Four air probes have to hang in front of a boom's tip, above a test figure's head. The boom is 50 mm slotted profile with its edges bevelled by 1.5 mm, rising at 20°. Its top face has a slot for M6 screws, 12.5 mm in from its side face, and its last 130 mm are free for fixing. Measured past the boom's end along its slope, the probes sit at 20, 140, 200 and 260 mm. Each has a horizontal M6 stud, 10 mm long, held by a nut, and staff want to shift it by about 10 mm either way. Together they weigh 0.14 kg. The chamber is humid, and one such carrier goes on each of 15 stands a year.

One face must lie on the boom and another must stand upright for horizontal studs, so an angle is the natural form. I cut it with its slots from 2 mm galvanised sheet and fold it once; the zinc suits humid air. At 420 mm long it laps the boom by 130 mm and reaches 30 mm past the last probe.

Both 36 mm legs have seven slots of 32 × 7 mm at 60 mm pitch. An M6 stud can move about 12.5 mm either way in them, and 28 mm of metal remains between slots.

In the flat leg the slots lie 15.5 mm from the outside of the bend: 12.5 mm to the boom's slot, 2 mm of sheet and 1 mm of air. So the upright leg hangs just clear of the boom's side. The bend's 2 mm inside radius reaches 1 mm in over the boom's edge, where the bevel makes room for it.

The model, in CadQuery:

```python
"""Probe angle. z runs up the slope from the angle's lower end, and the boom ends at z = 130.
The flat leg lies along x; the upright leg lies along y, which points down in use."""

import cadquery as cq

ANGLE_L = 420
ANGLE_LEG = 36
ANGLE_T = 2
ANGLE_SLOTS, ANGLE_SLOT, ANGLE_GAUGE = [30 + 60 * k for k in range(7)], (32, 7), (15.5, 20)


def make_probe_angle():
    angle = (
        cq.Workplane("XY")
        .polyline([(0, 0), (ANGLE_LEG, 0), (ANGLE_LEG, ANGLE_T), (ANGLE_T, ANGLE_T), (ANGLE_T, ANGLE_LEG), (0, ANGLE_LEG)])
        .close()
        .extrude(ANGLE_L)
    )
    for corner, radius in (((0, 0), 2 * ANGLE_T), ((ANGLE_T, ANGLE_T), ANGLE_T)):
        angle = angle.edges(cq.selectors.NearestToPointSelector((*corner, ANGLE_L / 2))).fillet(radius)
    for plane, gauge in zip(("XZ", "YZ"), ANGLE_GAUGE):
        slots = (
            cq.Workplane(plane)
            .pushPoints([(gauge, z) for z in ANGLE_SLOTS])
            .slot2D(*ANGLE_SLOT, angle=90)
            .extrude(ANGLE_T, both=True)
        )
        angle = angle.cut(slots)
    return angle


result = make_probe_angle()
```
